A bench drill's quill carries the turning spindle 60 mm down to the work. Sizes in mm; heights are above the spindle's nose, quill up.
- Slides in the head's 40 bore, on lands at 39–122 and 149–174. A 3 mm rubber ring cushions its return against the lower land.
- Bearings: 6005 at 12–24, 6201 at 140–150; spindle 24 thick between them.
- Pinion: 14 teeth, module 1.5, shift 0.3; axis at 70, 27.95 behind the spindle's.
- A fixed 5.5 dog screw at 47, 90° from the pinion, stops rotation and ends the stroke.
- Lowered, it lets a drift reach the spindle's slot at 58–85 from the screw's side.
- A 26 sleeve hangs inside its top down to 157.
- A guard's 54 ring clamps it at 24–36, with a 0.7 bead at 30.
- Thrust 1,000 N; play 110 below the nose under 0.2.
- Chips; 5,000 a year.

Side play decides the barrel. At full stroke 70 mm stays guided and the point to be held is 209 mm below the guide, so a play c grows to 2c(0.5 + 209/70) = 7c. Ground to 39.98 mm, the quill has 0.02 mm of play in a 40.00 mm bore and shakes 0.14 mm. Paired at random, H6 bores and g5 quills can have 0.036 mm of play and shake 0.25 mm, which is over the 0.2 mm allowed. So each quill must be ground to its own head's bore, with 0.02 mm of play at most.

It is C45 steel, turned and bored from both ends; then the rack is cut and the barrel ground. The rack's flat lies 18.5 mm from the axis, which makes the teeth 15 mm wide. They see about 1,000 / (15 × 1.5 × 0.3) = 150 MPa, which C45 carries.

A shoulder above the 6005's outer ring takes the thrust, and a 41 mm recess keeps it off the inner ring. The top is a 33 mm bore, so the sleeve hangs free in it. The screw's groove ends where 60 mm are used up. The drift window is narrower than this groove, which therefore keeps its flanks.

The model, in CadQuery:

```python
"""Quill."""

import math
import cadquery as cq

PLAY = 0.05  # running fit, off the shaft
SEAT_PUSH = 0.005
SEAT_PRESS = 0.01
EDGE = 0.5
LEAD_IN = 1
B6005 = (25, 47, 12)
B6201 = (12, 32, 10)
MODULE, PRESSURE_ANGLE, BACKLASH = 1.5, 20, 0.12
STROKE = 60
NOSE_Z = 578
HEAD_Z = 610
FEED_Z = 38
GUIDE_Z = 15
GUIDE_TIP_D = 5.5
NOSE_L = 12
DRIFT_Z = (58, 85)
QUILL_Z, QUILL_D, QUILL_NOSE_D, QUILL_SHOULDER, QUILL_TOP, QUILL_BORE = 11, 40, 54, 36, 170, 25
QUILL_PLAY = 0.02  # ground to the honed bore, H6/g5; 70 of its length stay guided at full stroke
UPPER_BEARING_Z, QUILL_TAIL_BORE = 140, 33  # above this bearing the quill goes on as a tube round the tail of the drive sleeve
QUILL_FLAT, QUILL_TEETH, QUILL_GROOVE_R, QUILL_RECESS = 18.5, (-2, 15), 17.5, (41, 2)
NOSE_GROOVE = (3, 0.8)  # width and depth; takes the bead of the guard's holder
GUARD_Z = 602
HOLDER_H = 12


def tan(angle):
    return math.tan(math.radians(angle))


def inset(span, by):
    return span[0] + by, span[1] - by


def about(middle, size):
    return middle - size / 2, middle + size / 2


def slot(zs, width, y=0):
    """An upright slot outline, with the middles of its ends at the heights zs."""
    return cq.Workplane("XZ", origin=(0, y, sum(zs) / 2)).slot2D(zs[1] - zs[0] + width, width, 90)


def rack_gaps(line, places):
    """Tooth gaps that open toward +x, with their pitch line at x = line and their middles at z = places."""
    half = math.pi * MODULE / 4 + BACKLASH / 2
    root, top = -1.25 * MODULE, 1.1 * MODULE
    gaps = cq.Workplane("XZ")
    for v in places:
        gaps = gaps.polyline(
            [(line + u, v + side * (half + u * tan(PRESSURE_ANGLE))) for u, side in ((root, -1), (top, -1), (top, 1), (root, 1))]
        ).close()
    return gaps


SPINDLE_CLIP_Z = UPPER_BEARING_Z + B6201[2]
QUILL_MESH, QUILL_GUIDE = HEAD_Z + FEED_Z - NOSE_Z, HEAD_Z + GUIDE_Z - NOSE_Z
QUILL_FLAT_Z, QUILL_GROOVE, QUILL_GROOVE_W = inset((QUILL_MESH, QUILL_MESH + STROKE), -14), (QUILL_GUIDE - 3, QUILL_GUIDE + STROKE - PLAY), GUIDE_TIP_D + 2 * PLAY
QUILL_WINDOW, QUILL_WINDOW_W = (DRIFT_Z[0] + 3, DRIFT_Z[1]), GUIDE_TIP_D - 2 * PLAY
NOSE_GROOVE_D, NOSE_GROOVE_Z = QUILL_NOSE_D - 2 * NOSE_GROOVE[1], about(GUARD_Z + HOLDER_H / 2 - NOSE_Z, NOSE_GROOVE[0])

r, nose, tube, seat = (QUILL_D - QUILL_PLAY) / 2, QUILL_NOSE_D / 2, QUILL_TAIL_BORE / 2, NOSE_L + B6005[2]
lower, upper, recess, roof = (B6005[1] - SEAT_PRESS) / 2, (B6201[1] - SEAT_PUSH) / 2, QUILL_RECESS[0] / 2, seat + QUILL_RECESS[1]

quill = (
    cq.Workplane("XZ")
    .polyline([
        (lower, QUILL_Z), (nose - EDGE, QUILL_Z), (nose, QUILL_Z + EDGE),
        (nose, NOSE_GROOVE_Z[0]), (NOSE_GROOVE_D / 2, NOSE_GROOVE_Z[0]), (NOSE_GROOVE_D / 2, NOSE_GROOVE_Z[1]), (nose, NOSE_GROOVE_Z[1]),
        (nose, QUILL_SHOULDER), (r, QUILL_SHOULDER), (r, QUILL_TOP - 2 * EDGE), (r - EDGE, QUILL_TOP),
        (tube, QUILL_TOP), (tube, SPINDLE_CLIP_Z + LEAD_IN), (upper, SPINDLE_CLIP_Z), (upper, UPPER_BEARING_Z), (QUILL_BORE / 2, UPPER_BEARING_Z),
        (QUILL_BORE / 2, roof), (recess, roof), (recess, seat), (lower, seat),
    ])
    .close()
    .revolve(360, (0, 0, 0), (0, 1, 0))
)

flat = (
    cq.Workplane("XY", origin=((QUILL_FLAT + nose) / 2, 0, QUILL_FLAT_Z[0]))
    .rect(nose - QUILL_FLAT, QUILL_D)
    .extrude(QUILL_FLAT_Z[1] - QUILL_FLAT_Z[0])
)
teeth = rack_gaps(QUILL_FLAT - MODULE, [QUILL_MESH + k * math.pi * MODULE for k in range(*QUILL_TEETH)])

quill = (
    quill.cut(flat)
    .cut(teeth.extrude(QUILL_D / 2, both=True))
    .cut(slot(QUILL_GROOVE, QUILL_GROOVE_W, QUILL_GROOVE_R).extrude(-5))  # its end stops the stroke
    .cut(slot(QUILL_WINDOW, QUILL_WINDOW_W).extrude(QUILL_D, both=True))  # window for the drift
)

result = quill
```
